Tablet thickness is set by a motor under the press's bed, which turns a lifting screw above it. Your part carries the torque through the bed. There are two in each press, so 80 a year.

All heights are from the bed's underside.

- **Bed:** a plain bore of 40 mm, 90 mm long.
- **Motor:** its 20 mm shaft ends at 26 mm and has a 6 x 6 key up to 23.5 mm. The motor's adapter closes the bore at height 0, with a 30 mm hole.
- **Screw:** its lower end is at 91 mm. It has a 20 mm socket, 39 mm deep, with a 6 mm keyway over the first 32 mm.

The torque is 120 N m, with peaks of 168, at 1.5 rpm. The pressing force passes through a load cell round the screw and must not reach your part.

For service the whole roll unit slides sideways over the bed, with motor and adapter already off. Nothing may then stand above 90 mm.

The roll unit can slide away only if the link leaves the screw first. I make it a loose spindle that drops out through the bore once motor and adapter are off.

Its body is 39.95 mm across and runs directly in the bed, which is enough at 1.5 rpm. From foot to shoulder it is 90.3 mm long. Standing on the adapter it ends 0.7 mm below the screw, so no pressing force reaches it.

At the bottom is a 20 mm socket with a slotted keyway for the motor. It goes 11 mm deeper than the keyway, but only 20 mm across, while the keyway is cut 2.8 mm further into the wall. With the deeper bore alone, the slotting tool would run against solid steel at the end of each stroke and could not shed its chip. So an 8 mm hole is drilled first, from outside through the wall on the keyway's middle line, 28 mm above the foot. The keyway ends in this hole, and the motor's key stops short of it at 23.5 mm. At the top a 19.9 mm nose reaches 33 mm into the screw and carries a 6 x 6 x 28 key.

The nose is the weakest place. Taking the 3.5 mm key seat off its diameter, 168 N m gives 16 × 168,000/(π × 16.4³) = 194 MPa in shear. Mild steel would yield, so I turn it from 42CrMo4.

CAD program (FreeCAD, mm):

```python
"""Roll spindle."""

import FreeCAD as App
import Part
from FreeCAD import Vector

BED_Z = 530
BED_TOP = 620
BED_H = BED_TOP - BED_Z
SCREW_JOURNAL = 40
GEARBOX_SHAFTS = {60: (14, 35, 20), 80: (20, 40, 28)}  # diameter, length, its key's length
KEYS = {12: (4, 2.5, 1.8), 14: (5, 3, 2.3), 15: (5, 3, 2.3), 20: (6, 3.5, 2.8), 38: (10, 5, 3.3), 40: (12, 5, 3.3), 65: (18, 7, 4.4), 80: (22, 9, 5.4)}  # DIN 6885: width, depth in shaft, in hub
RUN = 0.05


def shaft(start, steps, lead=1):
    """A stepped round from (diameter, z of its end) steps, with a lead-in at both ends."""
    first, last = steps[0][0] / 2, steps[-1][0] / 2
    top = steps[-1][1]
    parts = [Part.makeCone(first - lead, first, lead, Vector(0, 0, start))]
    z = start + lead
    for d, end in steps:
        if end == top:
            end -= lead
        parts.append(Part.makeCylinder(d / 2, end - z, Vector(0, 0, z)))
        z = end
    parts.append(Part.makeCone(last, last - lead, lead, Vector(0, 0, z)))
    return parts[0].multiFuse(parts[1:]).removeSplitter()


def keyway(bore, start, end):
    width, _, depth = KEYS[bore]
    return Part.makeBox(bore / 2 + depth, width, end - start, Vector(0, -width / 2, start))


def key_seat(d, length, z):
    width, depth, _ = KEYS[d]
    x = d / 2 - depth
    r = width / 2
    low, high = z - length / 2, z + length / 2
    a, b = Vector(x, r, low + r), Vector(x, r, high - r)
    c, e = Vector(x, -r, high - r), Vector(x, -r, low + r)
    outline = Part.Wire([
        Part.LineSegment(a, b).toShape(),
        Part.Arc(b, Vector(x, 0, high), c).toShape(),
        Part.LineSegment(c, e).toShape(),
        Part.Arc(e, Vector(x, 0, low), a).toShape(),
    ])
    return Part.Face(outline).extrude(Vector(depth + 1, 0, 0))


ROLL_SOCKET_D = GEARBOX_SHAFTS[80][0]
SOCKET_KEYS = {14: 23, 20: 32}
KEYWAY_HOLE_D, KEYWAY_HOLE_Z = 8, 28  # the cross hole at the keyway's end: diameter, height over the foot


def motor_socket(d, z):
    """The keyed bore for a setting motor's shaft. Its keyway ends in a cross hole, where the slotting tool runs out."""
    bore = Part.makeCylinder(d / 2, SOCKET_KEYS[d] + 7, Vector(0, 0, z))
    hole = Part.makeCylinder(KEYWAY_HOLE_D / 2, SCREW_JOURNAL, Vector(0, 0, z + KEYWAY_HOLE_Z), Vector(1, 0, 0))
    return bore.fuse(keyway(d, z, z + KEYWAY_HOLE_Z)).fuse(hole)


SPINDLE_KEY = (6, 6, 28)
SPINDLE_KEY_Z = BED_H + 16


def make_roll_spindle():
    """Couples a setting motor to its roll screw through the bed, and comes out downward after the motor."""
    spindle = shaft(0.2, [(SCREW_JOURNAL - RUN, BED_H + 0.5), (ROLL_SOCKET_D - 2 * RUN, BED_H + SOCKET_KEYS[ROLL_SOCKET_D] + 2)])
    spindle = spindle.cut(motor_socket(ROLL_SOCKET_D, 0.2))
    spindle = spindle.cut(key_seat(ROLL_SOCKET_D, SPINDLE_KEY[2], SPINDLE_KEY_Z))
    return spindle.removeSplitter()


result = make_roll_spindle()
Part.show(result)
```
